This member carries a rotor motor out from the frame of a camera drone. 15,000 are needed a year.

Positions count outward from the seat of the inner socket.

- Inner socket: bore 28.05 mm, covers 0 to 48. Outer socket: same bore, covers 334 to 364, where its seat is.
- Thrust: 50 N upward at 414.
- An M3 screw tip enters from the top at 30. A second enters at 354, turned 3° from the top, to the left as seen from the outer end looking inward; it sets the rotor's lean.
- A power lead runs inside in loose turns 24.7 mm across. In one of every three, a 1.8 mm antenna lead leaves at the bottom at 160; all are to be alike.
- Low mass matters more than stiffness.
- Outdoor use, occasional rain.

The sockets fix the outside at 28 mm and the length at 364 mm. The coiled lead needs 24.7 mm inside, so a 1.5 mm wall, which leaves 25 mm, is about the thickest that fits.

Bending is worst at the inner socket's mouth: 50 N x 366 mm = 18.3 N m. Over a section modulus of 785 mm³ that is 23 MPa, which phenolic laminate carries. The tube weighs about 61 g; aluminium would weigh twice that. The laminate pays in stiffness, with about 11 mm of rise at the motor at full thrust.

It is sawn to length and drilled in a jig. Two 3.1 mm holes take the screw tips, and the jig's outer bush leans 3° so that no one has to set the rotor's angle by eye. A 4 mm hole underneath lets the antenna lead out.

The model, in FreeCAD:

```python
"""Left arm tube."""

import FreeCAD as App
import Part
from FreeCAD import Vector

ROTOR_CANT = 3
TUBE_D, TUBE_WALL = 28, 1.5
ROOT_SEAT = -6
ROOT_SCREW_X = 24
MOTOR_X = 408
POD_SEAT = 50
POD_SCREW_X = 60
ANTENNA_HOLE_X = 154
KEEPER_HOLE = 3.1


def drilling(x, z, d, depth):
    """The room that a hole takes, up from z."""
    return Part.makeCylinder(d / 2, depth, Vector(x, 0, z))


def keeper_hole(x, d=TUBE_D, angle=0):
    """angle: from the top of the tube toward -y."""
    return drilling(x, d / 2 - 3, KEEPER_HOLE, 3.5).rotated(Vector(0, 0, 0), Vector(1, 0, 0), angle)


ARM_TUBE_L = MOTOR_X - POD_SEAT - ROOT_SEAT


def cant(hand):
    """hand: 1 for right blades, which turn clockwise from above, -1 for left ones. The thrust leans so that its 30 mm arm adds to the drag's torque in yaw."""
    return -hand * ROTOR_CANT


def arm_tube_holes(hand):
    """The hole for the motor mount's screw sets the rotor's cant."""
    return [
        keeper_hole(ROOT_SCREW_X - ROOT_SEAT),
        keeper_hole(MOTOR_X - POD_SCREW_X - ROOT_SEAT, angle=cant(hand)),
        drilling(ANTENNA_HOLE_X - ROOT_SEAT, -TUBE_D / 2 - 0.5, 4, 3.5),
    ]


d = TUBE_D
wall = TUBE_WALL
length = ARM_TUBE_L
holes = arm_tube_holes(-1)

tube = Part.makeCylinder(d / 2, length).cut(Part.makeCylinder(d / 2 - wall, length))
# Turns z to x and x to y, which keeps the seams clear of the holes
tube = tube.rotated(Vector(0, 0, 0), Vector(1, 1, 1), 120)

result = tube.cut(holes)
Part.show(result)
```
